- Guides the lower end of a hollow piston rod in a valve's air drive. A second guide sits on the piston, about 63 mm higher.
- Datum: rod axis, and the rod's foot at z = 0.
- Rod: aluminium, 30 mm outside. The bush moves with it.
- Housing: hard-anodised aluminium, 40 mm bore, in which the bush slides 45 mm. With the rod fully up, the bore ends at z = 7.5.
- Pin: radial, at z = 3.5. It has an M4 thread and a 5 mm shoulder that seats 19.5 mm from the axis. Its tip goes on into the rod and ties bush and rod together.
- Side load: the weight of the moving pieces in any position, less than 27 N.
- 40,000 strokes between services. Air side, so grease is allowed.
- Must survive 200 °C without seizing on the rod or in the bore.
- Yearly need: 500.

Aluminium sliding on aluminium wears badly, so the rod runs on a ring of CuSn12 bronze, turned to 39.9 mm outside and 30.05 mm inside.

- **Fits:** there is 0.1 mm of play in the bore. Aluminium expands more than bronze, so the bore opens in a bake. The rod grows towards the bush, by roughly 0.03 mm over 180 °C, and about 0.02 mm of the 0.05 mm play there remains.
- **Height:** 7 mm, which leaves 0.5 mm below the end of the bore when the rod is up. The bearing pressure is low: 27 N/(39.9 × 7 mm) = 0.1 MPa.
- **Flat:** one side is cut off at 19.5 mm from the axis. That gives a face about 8 mm wide, on which the pin's 5 mm shoulder seats squarely.
- **Thread:** M4 through the wall behind the flat, with about 4.5 mm of bronze to hold the pin. The pin fixes the bush along the rod as well, so it needs no press fit.

The model, in CadQuery:

```python
"""Guide bush. Here z = 0 is at its mid-height, 3.5 mm above the rod's foot."""

import cadquery as cq

FIT = 0.05
GUIDE_D = 40
ROD_D = 30
BUSH_H = 7
BUSH_FLAT = 19.5
GUIDE_THREAD = 4

bush = (
    cq.Workplane("XY")
    .workplane(offset=-BUSH_H / 2)
    .circle(GUIDE_D / 2 - FIT)
    .circle((ROD_D + FIT) / 2)
    .extrude(BUSH_H)
)

flat = (
    cq.Workplane("XY", origin=(0, BUSH_FLAT, 0))
    .box(GUIDE_D, GUIDE_D, 2 * BUSH_H, centered=(True, False, True))
)

# from the axis out through the flat
thread = cq.Workplane("XZ").circle(GUIDE_THREAD / 2).extrude(-GUIDE_D / 2)

result = bush.cut(flat).cut(thread)
```
